Enamelled wire is wound straight onto a small motor's steel core, and this part keeps it off the steel at the front end. Heights are from the core's front face.
- Core: 12 mm high; ring of 9.2 mm radius with four teeth 6 mm wide. Pole shoes start 16.5 mm from the axis and are 14.4 mm wide there.
- A second insulator covers the other end and reaches 5.6 mm into the slots.
- Coils: 28 turns of 0.65 mm wire on each tooth, wound under tension; they must not slip inward or outward.
- On the axis, a 12 mm tube ends 0.5 mm above the core, with an 11 mm rotating bush beyond it.
- The rotor's floor turns 5.3 mm above the core. Stud heads under it, 16.8 to 20.4 mm from the axis, come down to 4.36 mm. A push can bring both 0.4 mm closer.
- Coils may reach 110 °C. UL 94 V-0.
- 100,000 a year.

Hot coils, V-0 and thin walls suit injection-moulded PBT-GF30, and the winding itself will bind the part to the core.

A 0.9 mm cover lies on the core's face, and sleeves go 5.6 mm down into the slots. Half a degree of draft on each side thins them to 0.8 mm at the tip. The two insulators leave 0.8 mm between them at mid-height; the wires run along the slot and bridge it. Play to the steel is 0.1 mm.

Each coil sits between a round inner wall and a flat outer cheek 14 mm wide, 5.3 mm apart. That takes seven turns side by side, so 28 turns make four layers. Both walls stand 3.6 mm high, level with a coil 2.7 mm thick, and the cheeks' corners clear the rotor's stud heads by about 0.75 mm, or 0.35 mm when the rotor is pushed. The 14.4 mm centre hole clears tube and bush.

CAD program (FreeCAD, mm):

```python
"""Front insulator. z = 0 lies on the stack; the sleeves line the slots, the cheeks hold the coils."""

from math import radians, tan

import FreeCAD as App
import Part
from FreeCAD import Vector

COLLAR_D = 14
POLES = 4
SHEETS = 24
SHEET_T = 0.5
STACK_H = SHEETS * SHEET_T
STATOR_R = 20
YOKE_R = 9.2
TOOTH_W = 6
SHOE_X = 16.5
LINER, LINER_PLAY, LINER_DRAFT, SLEEVE_H, CHEEK_W, CHEEK_H = 0.9, 0.1, 0.5, STACK_H / 2 - 0.4, 14, 3.6
LINER_R, LINER_W, CHEEK_X = YOKE_R + LINER_PLAY + LINER, TOOTH_W + 2 * (LINER_PLAY + LINER), SHOE_X - LINER_PLAY - LINER


def lean(height, angle):
    return height * tan(radians(angle))


def block(length, width, height, taper=0):
    """A centred block standing on z = 0, its four sides leaning in by the taper."""
    x, y, slope = length / 2, width / 2, lean(height, taper)
    wedge = Part.makeWedge(-x, 0, -y, -y + slope, -x + slope, x, height, y, y - slope, x - slope)
    return wedge.rotated(Vector(0, 0, 0), Vector(1, 0, 0), 90)


def collar_wall(height):
    """An insulator's inner cheek."""
    slope = lean(height, LINER_DRAFT)
    profile = Part.makePolygon([
        Vector(LINER_R - LINER, 0, 0),
        Vector(LINER_R, 0, 0),
        Vector(LINER_R - slope, 0, height),
        Vector(LINER_R - LINER + slope, 0, height),
        Vector(LINER_R - LINER, 0, 0),
    ])
    return Part.Face(profile).revolve(Vector(0, 0, 0), Vector(0, 0, 1), 360)


def cheeks(height, taper=0):
    """The outer cheeks, one per pole."""
    cheek = block(LINER, CHEEK_W, height, taper).translated(Vector(CHEEK_X + LINER / 2, 0, 0))
    return [cheek.rotated(Vector(0, 0, 0), Vector(0, 0, 1), i * 360 / POLES) for i in range(POLES)]


def star(radius, length, width, height, taper=0):
    """A round hub with an arm for each pole."""
    if taper:
        body = Part.makeCone(radius, radius - lean(height, taper), height)
    else:
        body = Part.makeCylinder(radius, height)
    arm = block(length, width, height, taper)
    return body.multiFuse(
        [arm.rotated(Vector(0, 0, 0), Vector(0, 0, 1), i * 360 / POLES) for i in range(POLES // 2)]
    )


# The arms end inside the cheeks
ARM_L = 2 * CHEEK_X + LINER

iron = star(YOKE_R + LINER_PLAY, 2 * STATOR_R, TOOTH_W + 2 * LINER_PLAY, SLEEVE_H, -LINER_DRAFT)
sleeves = (
    star(LINER_R, ARM_L, LINER_W, SLEEVE_H, LINER_DRAFT)
    .multiFuse(cheeks(SLEEVE_H, LINER_DRAFT))
    .cut(iron)
)
# Turned over to face down, into the stack
sleeves = sleeves.rotated(Vector(0, 0, 0), Vector(1, 0, 0), 180)
cover = star(LINER_R, ARM_L, LINER_W, LINER).multiFuse(cheeks(LINER))

insulator = (
    sleeves
    .multiFuse([cover, collar_wall(CHEEK_H)] + cheeks(CHEEK_H, LINER_DRAFT))
    .cut(Part.makeCylinder(COLLAR_D / 2 + 0.2, CHEEK_H))
    .removeSplitter()
)

result = insulator
Part.show(result)
```
